This rotor turns clockwise seen from above, lifts 0.5 N at 4,300 rpm for 10 mN·m, and will hit furniture in a child's hands. Its shaft stands 177 mm from the neighbouring rotors' shafts, which carry rotors of the same size; with z = 0 on the upper bush's 5 mm flange, the shaft is 1.97 mm across, has two flats 1.5 mm apart from z = 3.5 to its tip at 10.4, and at z = 7.8 two notches, 1.8 mm high, that leave a neck of 1.2 mm across the other way. A 1.4 x 5 mm screw is to hold it so that a parent can change it, 0.2 mm of play stays above the bush, and the pod below reaches z = -2. The opposite hand fits the same shaft, so this one needs a mark; 200,000 a year.

The neighbours allow just under 177 mm, and a larger disc needs less power for the same lift, so the propeller is 169 mm across and leaves 7.8 mm between tips. Polypropylene is light and bends when it strikes something. An injection mould gives the twisted blades at no extra cost.

Each of the two blades is widest, about 26 mm, at a radius of 27 mm and pitched at 20 degrees there. Pitch falls to about 8 degrees at the tip, where the air comes faster. Thickness drops from 1.9 to 0.95 mm, and the tips are rounded.

A 6.4 mm stem reaches down to the bush and fits the flats, which carry the torque. The screw enters its side, off centre, so that its shank lies across one notch and locks the height whatever its exact length. A low boss keeps plastic round the screw's far end. One dot under each blade marks the hand.

The part in CadQuery (millimetres):

```python
"""Propeller CW. The top of the upper bush's flange, z = 0 in the brief, lies at z = 33 here."""

import math
import cadquery as cq

RIB_DRAFT = 0.7
SMALL = dict(pilot=1.1, well=3.1, boss=3.2)
TOWER_TOP = 32.5
MARK_R, MARK_H = 1.2, 0.3  # one dot under each clockwise blade
MARK_BLADE_ROW = 4
SHAFT_D = 2
SHAFT_TOP = 43.4
SHAFT_FLATS = 1.5
FLAT_Z = 36.5
BUSH_FLANGE_T = 0.5
BLADE = [
    (3, -4.2, 46.0, 2.4, 45.4, 1.9),
    (9, -6.0, 46.0, 6.8, 41.9, 1.65),
    (15, -7.7, 46.0, 11.0, 38.8, 1.4),
    (21, -9.0, 46.0, 14.4, 37.0, 1.25),
    (27, -9.5, 46.0, 15.0, 36.9, 1.15),
    (35, -9.5, 45.9, 13.7, 37.9, 1.1),
    (47, -9.1, 45.7, 11.4, 39.6, 1.05),
    (60, -8.5, 45.5, 9.0, 41.2, 1.0),
    (73, -7.8, 45.3, 6.6, 42.6, 0.95),
    (86, -7.0, 45.1, 4.2, 43.5, 0.95),
]
AEROFOIL = [(0.01, 0.42), (0.04, 0.7), (0.12, 0.92), (0.3, 1), (0.55, 0.95), (0.8, 0.8), (0.93, 0.66)]  # share of the chord and of the thickness
PROP_R, TIP_CORNER, TRAILING_EDGE, CAMBER = 84.5, 4.2, 0.4, 0.055
HUB_D, HUB_LOW, HUB_WAIST, HUB_TOP, HUB_WALL = 11.6, 43.2, 46.4, 50.8, 1.3
STEM_D, STEM_Z = 6.4, TOWER_TOP + BUSH_FLANGE_T + 0.2  # 0.2 of play above the bush's flange
PROP_SCREW_X, PROP_SCREW_Z, PROP_SEAT_Y = 1.35, 40.8, -2.1
PROP_BOSS_D, PROP_BOSS_Y = 3.4, 1.5  # a boss on the stem round the screw's far end
FLAT_PLAY = 0.08
UP = (True, True, False)


def tan(degrees):
    return math.tan(math.radians(degrees))


def pin(d, z0, z1, at=(0, 0), draft=RIB_DRAFT):
    """A round post or core of diameter d at z0 that narrows toward z1."""
    height = abs(z1 - z0)
    way = cq.Vector(0, 0, 1 if z1 > z0 else -1)
    return cq.Solid.makeCone(d / 2, d / 2 - height * tan(draft), height, cq.Vector(*at, z0), way)


def mark(x, y, z):
    """A dot that stands out of an underside at this place."""
    return cq.Solid.makeSphere(MARK_R, cq.Vector(x, y, z + MARK_R - MARK_H), cq.Vector(0, 0, 1), -90, -25, 360)


def blade_rows(count=25):
    """The blade's rows at even steps, on curves that never overshoot them, so that the loft doesn't ripple."""
    rates = [[(v - u) / (b[0] - a[0]) for u, v in zip(a, b)] for a, b in zip(BLADE, BLADE[1:])]
    slopes = [rates[0], *([2 * p * q / (p + q) if p * q > 0 else 0 for p, q in zip(a, b)] for a, b in zip(rates, rates[1:])), rates[-1]]
    rows = []
    for i in range(count):
        r = BLADE[0][0] + (BLADE[-1][0] - BLADE[0][0]) * i / (count - 1)
        k = max(k for k, row in enumerate(BLADE[:-1]) if row[0] <= r)
        h = BLADE[k + 1][0] - BLADE[k][0]
        t = (r - BLADE[k][0]) / h
        rows.append([a + t * t * (3 - 2 * t) * (b - a) + h * t * (1 - t) * ((1 - t) * p - t * q) for a, b, p, q in zip(BLADE[k], BLADE[k + 1], slopes[k], slopes[k + 1])])
    return rows


def camber_point(row, share, lift=0.0):
    """A blade section's middle line at this share of the chord from the leading edge, or lift above it."""
    r, y0, z0, y1, z1, _ = row
    return cq.Vector(r, y0 + share * (y1 - y0), z0 + share * (z1 - z0) + 4 * share * (1 - share) * CAMBER * (y1 - y0) + lift)


def blade_section(row):
    """A cambered aerofoil: a round nose, thickest at a third of the chord, and a thin trailing edge."""
    thick = [(share, part * row[-1]) for share, part in AEROFOIL] + [(1, TRAILING_EDGE)]
    back, face = ([camber_point(row, share, side * t / 2) for share, t in thick] for side in (1, -1))
    along = [share**0.65 for share, _ in thick]
    skin = cq.Edge.makeSpline([*back[::-1], camber_point(row, 0), *face], parameters=[*[-s for s in along[::-1]], 0, *along])
    return cq.Wire.assembleEdges([skin, cq.Edge.makeLine(face[-1], back[-1])])


def blade():
    wing = cq.Workplane(obj=cq.Solid.makeLoft([blade_section(row) for row in blade_rows()]))
    (_, lead0, _, trail0, *_), (_, lead1, _, trail1, *_) = BLADE[-2:]
    inner = PROP_R - 14
    tip = (
        cq.Workplane("XY", origin=(0, 0, STEM_Z))
        .polyline([(inner, lead0 - 0.5), (PROP_R - 0.8, lead1 - 0.3), (PROP_R + 0.3, trail1 + 0.45), (inner, trail0 + 0.9)])
        .close()
        .extrude(HUB_TOP)
        .edges("|Z")
        .filter(lambda e: e.Center().x > PROP_R - 1)
        .fillet(TIP_CORNER)
    )
    inboard = cq.Workplane("XY", origin=(0, 0, STEM_Z)).box(2 * inner + 2, 50, HUB_TOP, centered=UP)
    return wing.intersect(tip.union(inboard))


def prop_screw_core(out=STEM_D):
    """The well for the screw's head, and its pilot right through the stem."""
    plane = cq.Plane((PROP_SCREW_X, PROP_SEAT_Y, PROP_SCREW_Z), (1, 0, 0), (0, -1, 0))
    well = pin(SMALL["well"] - 0.1, 0, out, draft=-RIB_DRAFT)
    pilot = pin(SMALL["pilot"] + 0.05, 0, PROP_SEAT_Y - PROP_BOSS_Y - PROP_BOSS_D / 2)
    return cq.Workplane(obj=well.moved(plane.location)).union(pilot.moved(plane.location))


def prop_bore():  # with two flats
    flats = (
        cq.Workplane("XY", origin=(0, 0, FLAT_Z + 0.3))
        .rarray(1, SHAFT_FLATS + FLAT_PLAY + 1, 1, 2)
        .box(SHAFT_D, 1, HUB_TOP, centered=UP)
    )
    return (
        cq.Workplane("XY", origin=(0, 0, STEM_Z))
        .circle((SHAFT_D + 0.05) / 2)
        .extrude(SHAFT_TOP + 0.3 - STEM_Z)
        .cut(flats)
        .union(pin(SHAFT_FLATS, SHAFT_TOP, HUB_WAIST + 1.5, draft=1))
        .union(pin(SHAFT_D + 0.7, STEM_Z, STEM_Z + 0.5, draft=40))
    )


def propeller():
    """The clockwise propeller without its dots."""
    r = HUB_D / 2
    wing = blade()
    hub = (
        cq.Workplane("XZ")
        .moveTo(0, HUB_LOW)
        .lineTo(r, HUB_LOW)
        .lineTo(r - 0.05, HUB_WAIST)
        .ellipseArc(r - 0.05, HUB_TOP - HUB_WAIST, 0, 90)
        .close()
        .revolve(360, (0, 0), (0, 1))
    )
    hollow = (  # cored out round the stem
        cq.Workplane("XZ")
        .polyline([(STEM_D / 2, HUB_LOW), (r - HUB_WALL, HUB_LOW), (r - HUB_WALL - 0.1, HUB_WAIST + 0.8), (STEM_D / 2 + 0.1, HUB_WAIST + 1.6)])
        .close()
        .revolve(360, (0, 0), (0, 1))
    )
    return (
        hub.union(wing)
        .union(wing.rotate((0, 0, 0), (0, 0, 1), 180))
        .cut(hollow)
        .union(pin(STEM_D, HUB_LOW, STEM_Z, draft=1))
        .union(pin(PROP_BOSS_D, HUB_WAIST + 1.6, PROP_SCREW_Z - SMALL["boss"] / 2, (PROP_SCREW_X, PROP_BOSS_Y)))
        .cut(prop_bore())
        .cut(prop_screw_core())
    )


row = BLADE[MARK_BLADE_ROW]
x, y, z = camber_point(row, 0.3, -row[-1] / 2).toTuple()

result = propeller().union(mark(x, y, z)).union(mark(-x, -y, z))
```
